A narrow upright strip closes the front of a rinse dryer's hood, between its sloping ledge and the fixed pocket on which the hood stands. The hood is lifted off for service, so the strip may not be joined to the pocket.

Datum: the strip's lower front edge.
- Ledge: underside 21 mm above the datum at the front, rising 25° rearward. Its front edge is flush with the strip.
- Side walls: inner faces 444.3 apart; they may be grooved 1.5 mm deep.
- Pocket's front wall: its top is level with the datum, and it lies from 9.5 to 15.85 mm behind it. No open gap may remain between strip and wall.
- Wiped daily, acid traces, no load.
- Yearly need: 150.

The gap over the pocket's wall sets the thickness. Sheet of 9.5 mm ends exactly where that wall begins and leaves an open line between them. The next sheet, 12.7 mm, laps 3.2 mm over the wall's top and closes it, while the hood can still be lifted away.

The material is polypropylene, which stands the acid traces and can be welded to the ledge and the side walls.

The strip is ripped from sheet, with its top edge sawn at 25° to lie against the ledge: 21 mm high in front and 26.9 at the rear. It is 447.3 mm long, so each end enters a side wall by 1.5 mm and is held in place for welding. It has no holes and no screws.

CAD program (OpenSCAD, mm):

```openscad
// Apron.

$fn = 96;

WALL = 6.35;  // 1/4 in polypropylene
SLAB = 12.7;  // 1/2 in plate
DADO = 1.5;
WIDTH = 457;
INNER = WIDTH - 2 * WALL;
HOUSED = INNER + 2 * DADO;  // panels that are let into both sides
NOSE_Y = -12.5;
APRON_Z = 699;
NOSE_Z = 727;
LEDGE_SLOPE = 25;

// The height of the ledge's top, or of a plane so far under it, at depth y.
function ledge_at(y, under = 0) =
    NOSE_Z + (y - NOSE_Y) * tan(LEDGE_SLOPE) - under / cos(LEDGE_SLOPE);

module apron_section() {
    polygon([
        [0, 0],
        [SLAB, 0],
        [SLAB, ledge_at(NOSE_Y + SLAB, WALL) - APRON_Z],
        [0, ledge_at(NOSE_Y, WALL) - APRON_Z]
    ]);
}

rotate([90, 0, 90])
    linear_extrude(height = HOUSED, center = true)
        apron_section();
```
